- Closes the rear of a keg gripper's bearing housing and carries the rotary actuator behind it.
- Datum: the roll axis and the housing's rear face.
- Housing: 45 square, bore 37 H7, M5 threads at (±17, ±17). The last outer ring lies 3 deep and must keep a little end float. Its seal fills the middle 32.
- Through the centre passes a rotating spacer of 24.5. A rotating nut, 32 across, starts 8 behind the datum.
- Four posts at (±21, ±30): 12 shoulders, spigots 8.75 x 3, each with an M6 screw through it from the front. They must be able to shift slightly until tightened.
- A 6 mm stop pin, 22 above the axis, ends 1 behind the datum. The turn's end stop puts 1,045 N on it, about a third of it here.
- 20 a year, wet hall.

This is a round job with a few holes, so it is turned from an S235 blank and drilled in a jig. Bare, it would rust in the wet hall, so it is painted. The spigot, the holes and recesses, and the faces under the housing, posts and screw heads are masked, since paint there would take up the float and let the screws settle.

A spigot of 36.95 centres it in the housing. It reaches 2.85 in, which leaves the outer ring 0.15 of float, so the flange doesn't clamp the bearing. The spigot is hollowed to 33 to clear the seal.

The disc is 7 thick, 1 short of the rotating nut. Its bore is 26: that clears the spacer by 0.75 all round and leaves 9 mm, one and a half pin diameters, from the pin's centre to the edge. The pin's share, about 350 N on 6 x 6 mm, is 10 MPa.

Post recesses of 9, 3.2 deep, let the spigots float, with 6.6 holes for the screws. At 88 outside diameter, 2.9 mm of rim remain beyond the recesses.

The model, in build123d:

```python
"""Housing flange. Its spigot shuts the outer rings in, and is hollowed to clear the seal.

z = 0 is the housing's rear face; z points to the rear, and y down.
"""

import math
from collections import namedtuple
from build123d import *

HOUSING_LIP = 3
LIP_BORE = 33
HOUSING_SCREW = 17
END_FLOAT = 0.15  # of the outer rings, so that the flange never loads the balls
BEARING_OUTSIDE = 37
FLANGE_D, FLANGE_T = 88, 7
FLANGE_BORE = 26  # just clears the nut spacer, and lies 1.5 diameters from the stop pin's centre
POST_X = 21
POST_Z = 30
POST_SPIGOT = 9
POST_SPIGOT_LENGTH = 3
BUFFER_R = 22
STOP_PIN_HOLE = 6.2
Z = Vector(0, 0, 1)
STANDING = (Align.CENTER, Align.CENTER, Align.MIN)
Thread = namedtuple("Thread", "d pitch core clear")
M5 = Thread(5, 0.8, 4.2, 5.5)
M6 = Thread(6, 1, 5, 6.6)
Drilling = namedtuple("Drilling", "at along d depth blind thread thread_depth reamed", defaults=(False, None, 0, False))


def point_of(d):
    """The height of a 118 degree drill point."""
    return d / 2 / math.tan(math.radians(59))


def drill(holes):
    """Cuts the holes in the part that is being built."""
    for hole in holes:
        with Locations(Plane(hole.at, z_dir=hole.along)):
            Cylinder(hole.d / 2, hole.depth, align=STANDING, mode=Mode.SUBTRACT)
            if hole.thread:
                Cylinder(hole.thread.d / 2, hole.thread_depth, align=STANDING, mode=Mode.SUBTRACT)
            if hole.blind:
                with Locations((0, 0, hole.depth)):
                    Cone(hole.d / 2, 0, point_of(hole.d), align=STANDING, mode=Mode.SUBTRACT)


def corners(x, y):
    return [(x, y), (-x, y), (-x, -y), (x, -y)]


def section(points):
    """A half section of (radius, z) points, to revolve about Z."""
    with BuildSketch(Plane.XZ) as sketch:
        Polygon(*points, align=None)
    return sketch.sketch


FLANGE_SPIGOT, FLANGE_NOSE = BEARING_OUTSIDE - 0.05, END_FLOAT - HOUSING_LIP
FLANGE_SECTION = [
    (LIP_BORE / 2, FLANGE_NOSE), (FLANGE_SPIGOT / 2 - 0.5, FLANGE_NOSE), (FLANGE_SPIGOT / 2, FLANGE_NOSE + 0.5), (FLANGE_SPIGOT / 2, 0),
    (FLANGE_D / 2 - 0.5, 0), (FLANGE_D / 2, 0.5), (FLANGE_D / 2, FLANGE_T - 0.5), (FLANGE_D / 2 - 0.5, FLANGE_T),
    (FLANGE_BORE / 2 + 0.5, FLANGE_T), (FLANGE_BORE / 2, FLANGE_T - 0.5), (FLANGE_BORE / 2, 0), (LIP_BORE / 2, 0)]
FLANGE_HOLES = [
    *[Drilling((x, y, FLANGE_T), -Z, M5.clear, FLANGE_T) for x, y in corners(HOUSING_SCREW, HOUSING_SCREW)],
    *[Drilling((x, y, FLANGE_T), -Z, POST_SPIGOT, POST_SPIGOT_LENGTH + 0.2, True) for x, y in corners(POST_X, POST_Z)],
    *[Drilling((x, y, FLANGE_T), -Z, M6.clear, FLANGE_T) for x, y in corners(POST_X, POST_Z)],
    Drilling((0, -BUFFER_R, FLANGE_T), -Z, STOP_PIN_HOLE, FLANGE_T)]

with BuildPart() as part:
    revolve(section(FLANGE_SECTION), Axis.Z)
    drill(FLANGE_HOLES)

result = part.part
```
